In a leaf shutter, a spring-driven hook kicks this lever, which turns the blade ring and opens the blades.

Positions: radius and angle from the optical axis, anticlockwise from the front, lever idle.

- Post: 2.47 mm diameter, at 44 mm, 141°.
- The hook, in the layer in front, pushes a 3 mm stud riveted into this lever at 41.2 mm, 133.9°. It swings the lever 44° anticlockwise.
- That swing must push a flank of the blade ring clockwise from 143.0° to 134.2°. The flank stands out from the ring's rim, and spans radii of 33.8 to 36.7 mm.
- Idle, the lever must leave the flank about 1° free. A light spring turns it back clockwise; the case wall, of 49 mm inside radius, is within reach as a rest.
- Load: about 140 N mm from the hook, as a sudden push.
- Layer height: 1.3 mm.
- 400 a year.

The finger must move the flank 8.9° and take up 1° of free gap, so 9.9° about the optical axis from 44° about the post. Splitting the swing evenly about the line from post to axis gives a finger 8.35 mm long. It starts and ends at 36.4 mm radius, still on the flank. Its round end has a 1.2 mm radius.

140 N mm over 8.35 mm is 17 N at the finger. The arm tapers, and its highest stress, about 60 MPa, falls near mid length where it is 2.8 mm wide. That leaves a wide margin for the blow in 301 spring strip.

A second arm carries the stud in a 2.5 mm hole, countersunk at the rear so that the rivet is flush. A third, short arm rests on the case wall.

The lever is laser cut from 1 mm strip and tumbled, with its pivot reamed to 2.5 mm.

CAD program (FreeCAD, mm):

```python
"""Opening lever."""

from math import acos, asin, atan2, cos, degrees, radians, sin
import FreeCAD as App
import Part
from FreeCAD import Vector


def at(r, angle):
    return Vector(r * cos(radians(angle)), r * sin(radians(angle)), 0)


def bearing(p):
    return degrees(atan2(p.y, p.x)) % 360


def corner(a, b, opposite):
    """The angle between sides a and b of a triangle."""
    return degrees(acos((a * a + b * b - opposite ** 2) / (2 * a * b)))


def reach(pivot, length, angle):
    """The end of an arm; at angle 0 it points at the optical axis."""
    return pivot + at(length, bearing(pivot) + 180 + angle)


WALL_R = 49
BLADE_SWING = 36.5
BLADE_PIVOT = at(41, 0)
DRIVE_R = 33.3
BLADE_TURN = 2 * degrees(asin(BLADE_PIVOT.x / DRIVE_R * sin(radians(BLADE_SWING / 2)))) - BLADE_SWING
BLADE_GIVE = 1
T = 1
BORE_D = 2.5
BOSS_R = 2.8
OPENER = at(44, 141)
STUD_STEP = 0.25
STUD_SINK = 0.4
DRIVE_STUD_D = 3
OPENER_SWING = 44
FINGER_R = 1.2
FINGER_TURN = BLADE_TURN + BLADE_GIVE
FINGER = reach(OPENER, OPENER.Length * sin(radians(FINGER_TURN / 2)) / sin(radians((FINGER_TURN + OPENER_SWING) / 2)), -OPENER_SWING / 2)
ELBOW_L, ELBOW, ELBOW_R, SHANK_R = 6, 25, 1.9, 1.5  # the hook's elbow: distance from the post, angle and radius, then the shank's radius at the post; the shank's side pushes this lever's stud
OPENER_PIN = reach(OPENER, ELBOW_L, ELBOW + degrees(asin((ELBOW_R - SHANK_R) / ELBOW_L) + asin((SHANK_R + DRIVE_STUD_D / 2) / ELBOW_L)))


def arm(a, ra, b, rb):
    """A tapered arm with round ends."""
    way, side = bearing(b - a), degrees(acos((ra - rb) / (b - a).Length))
    start = a + at(ra, way + side)
    heel = a + at(ra, way - side)
    tip = b + at(rb, way - side)
    end = b + at(rb, way + side)
    outline = Part.Wire([
        Part.Arc(start, a - at(ra, way), heel).toShape(),
        Part.LineSegment(heel, tip).toShape(),
        Part.Arc(tip, b + at(rb, way), end).toShape(),
        Part.LineSegment(end, start).toShape(),
    ])
    return Part.Face(outline).extrude(Vector(0, 0, T))


lever = (
    arm(OPENER, 2, FINGER, 0.7)
    .fuse(Part.makeCylinder(FINGER_R, T, FINGER))
    .fuse(arm(OPENER, BOSS_R, OPENER_PIN, 2.4))
    .fuse(arm(OPENER, BOSS_R, reach(OPENER, 6, -corner(OPENER.Length, 6, WALL_R - 1.2)), 1.2))  # rests on the wall
    .removeSplitter()
)
lever = lever.cut(Part.makeCylinder(BORE_D / 2, T, OPENER))

# hole for the stud, countersunk in the lower face
stud_hole_d = DRIVE_STUD_D - 2 * STUD_STEP
sink_r = stud_hole_d / 2 + STUD_SINK
lever = lever.cut(Part.makeCylinder(stud_hole_d / 2, T, OPENER_PIN))
lever = lever.cut(Part.makeCone(sink_r, 0, sink_r, OPENER_PIN))

result = lever
Part.show(result)
```
